In a screw feeder a shuttle slides in a grooved steel block and brings one screw at a time over a drop hole. The lid of that block keeps the shuttle down and lets the air blast in above the screw.

Datum: the top of the block, at its front edge on the track's centre line; x is the shuttle's travel.
- Block top: x -8 to 30, y 0 to 18. The groove lies at y 3 to 11.5, and the shuttle runs 0.05 mm below the top.
- M3 threads, 8 mm deep, at x -3 and 25, y 14.8.
- Drop hole at x 15, y 6.2. The screw's head is 5.6 mm across.
- Air fitting: M5, thread 4 mm long.
- A vibrating track ends 1 mm in front of the block, its cover 2 mm high.
- The shuttle's rod comes to x -10, 4.5 mm above the block.

Air pressure is about 0.3 bar. 200 a year.

The air fitting sets the thickness. Its thread is 4 mm long, so a 5 mm plate takes all of it and still keeps it 1 mm clear of the shuttle. The M5 hole sits straight over the drop hole, and a 5.6 mm head can't rise into it.

In outline the cap repeats the block's top, 38 x 18 mm. Any more at the front would come near the shaking track, and on the left the rod stops 2 mm short of it.

Two M3 screws hold it behind the groove, the only land wide enough for threads. The front edge is free, but 0.3 bar over the whole groove lifts with just 10 N, which 5 mm of 6061-T6 doesn't notice.

A flat plate with three holes is cut by laser, then drilled and tapped in a jig. The corners have 1 mm radius.

The part in CadQuery (millimetres):

```python
"""Escapement cap."""

import cadquery as cq

CLEARANCE = {3: 3.4, 4: 4.5, 5: 5.5, 6: 6.6}
GATE_XS = (-8, 30)
GATE_D = 18
GATE_STROKE = 15
GATE_SCREW_Y = 6.2
GATE_CAP_T = 5
GATE_CAP_SCREWS = [(-3, 14.8), (25, 14.8)]

cap = (
    cq.Workplane("XY", origin=(GATE_XS[0], 0, 0))
    .box(GATE_XS[1] - GATE_XS[0], GATE_D, GATE_CAP_T, centered=False)
    .edges("|Z")
    .fillet(1)
    .faces(">Z")
    .workplane(origin=(0, 0, 0))
    .pushPoints([(GATE_STROKE, GATE_SCREW_Y)])
    .hole(5)
    .pushPoints(GATE_CAP_SCREWS)
    .hole(CLEARANCE[3])
)

result = cap
```
